Two parallel rails carry the back pad of an adjustable weight bench, and they need joining near the head end.
- The rails are tubes 38.1 mm wide, 25.4 mm deep, with a 3 mm wall, in S355. Their inner faces are 104 mm apart.
- The joint is centred 775 mm from the hinge. The pad's flat underside lies on the rails' top faces.
- In the decline setting a folded strut, 50.8 mm wide and centred between the rails, comes up against the underside of this part and carries the back. At worst it pushes with 5.9 kN.
- It is used indoors.
- 2,000 are needed a year.

A length of the rails' own tube does the job: 38.1 x 25.4 x 3 mm in S355, sawn square to 104 mm so that it fits between the inner faces. It adds no new stock size. Being as deep as the rails, it lies flush with them under the pad and gives the strut a flat face below.

The strut's 5.9 kN is the load to check. Even if it all acted at mid-length, the moment would be 5,900 x 104 / 4 = 153 Nm. On a section modulus of about 2,410 mm3 that is 64 MPa, far below the 355 MPa yield. A thinner tube would carry it too, but the 3 mm wall matches the rails at the welds.

The model, in FreeCAD:

```python
"""Rail bridge."""

import FreeCAD as App
import Part
from FreeCAD import Vector

TUBE_R = 4
RAIL_WALL = 3
FLAT = 25.4  # depth of rails and strut
RAIL_W = 38.1
RAIL_IN = 52
w = RAIL_W
h = FLAT
start = -RAIL_IN
end = RAIL_IN
wall = RAIL_WALL
r = TUBE_R


def rounded_bar(width, height, radius):
    bar = Part.makeBox(
        end - start, width, height, Vector(start, -width / 2, -height / 2)
    )
    along_x = [
        e for e in bar.Edges
        if abs(e.Vertexes[0].X - e.Vertexes[1].X) > 1e-6
    ]
    return bar.makeFillet(radius, along_x)


bore = rounded_bar(w - 2 * wall, h - 2 * wall, r - wall)
tube = rounded_bar(w, h, r).cut(bore)

result = tube
Part.show(result)
```
